- Closes a motor's cup toward its gear. It holds the shaft's front bearing and keeps the gear's grease out of the motor.
- Datum: the end face of the gear's fixed ring; z points into the motor.
- Cup: bore Ø62 H6, ending at z = 5 in a shoulder 1 mm wide.
- Gear: its fixed ring fills the same bore up to z = 0 and must seat on its own flange, not here. Its own bore is Ø43.2.
- Shaft Ø20, 3,750 rpm. Seal 20 x 28 x 4 at z = 0 to 4. Bearing 20 x 32 x 7 at z = 6 to 13, pushed rearward by a wave spring that is 1 mm high when pressed.
- Windings: bore Ø40, from z = 9. The rotor begins at z = 14.
- The bearing's outer ring must slide when the spring sets its preload.
- 1,200 a year.

Seal and bearing must run true to the cup, and every surface is round, so the part is turned from 6061-T6 bar.

The rim is Ø62.03 and is pressed into the Ø62 bore with 0.03 mm of interference. It stops on the cup's shoulder, so it needs no screws. Its outer face stands back 0.5 mm from the gear's ring, which can then seat on its own flange. Only a Ø41 boss, smaller than the ring's bore, reaches z = 0, to give the seal its full 4 mm.

Behind the Ø28 seal seat a 1 mm lip stops the seal and backs the wave spring. The bearing's bore is Ø32.02, so the outer ring slides.

The hub round the bearing is Ø38. That leaves a 3 mm wall and 1 mm to the windings. It ends at z = 13, 1 mm short of the rotor.

CAD program (CadQuery, mm):

```python
"""Small bearing flange. The end face of the gear's fixed ring, z = 0 in the brief, lies at z = 30 here."""

import cadquery as cq

SHORT_LEAD = 0.3  # lead-in chamfer, short to leave a land on a narrow shoulder
FLANGE_FIT = 0.03  # interference of a bearing flange in its carrier (H6/p5)
RACE_PLAY = 0.02
BEARING_W, SEAL_W, SPRING_H, FLANGE_RIM, FLANGE_LIP = 7, 4, 1, 5, 1
FLANGE_RELIEF = 0.5  # the bearing flange stands clear of the circular spline, which seats on its bolt flange alone

gear_end = 30
cup_d = 43
stator_d = 60
journal = 20

mouth_d = stator_d + 2
ball_d = journal + 12  # 68 series
seal_d = journal + 8
spring = gear_end + SEAL_W + FLANGE_LIP
front_ball = spring + SPRING_H
end = front_ball + BEARING_W


def stepped(start, rows, side=1, lead=SHORT_LEAD):
    """(r, z) along a shaft (side 1) or bore (side -1) from rows of (diameter, end); proud corners are chamfered."""
    points = []
    for k, (d, end) in enumerate(rows):
        a = min(lead, side * (d - rows[k - 1][0]) / 4) if k else lead
        b = min(lead, side * (d - rows[k + 1][0]) / 4) if k + 1 < len(rows) else lead
        points += [(d / 2 - side * a, start), (d / 2, start + a)] if a > 0 else [(d / 2, start)]
        points += [(d / 2, end - b), (d / 2 - side * b, end)] if b > 0 else [(d / 2, end)]
        start = end
    return points


outside = stepped(gear_end, [
    (cup_d - 2, gear_end + FLANGE_RELIEF),
    (mouth_d + FLANGE_FIT, gear_end + FLANGE_RIM),
    (ball_d + 6, end),
])
inside = stepped(gear_end, [
    (seal_d, gear_end + SEAL_W),
    (journal + 3, spring),
    (ball_d + RACE_PLAY, end),
], side=-1)

result = (
    cq.Workplane("XZ")
    .polyline(outside + inside[::-1])
    .close()
    .revolve(360, (0, 0, 0), (0, 1, 0))
)
```
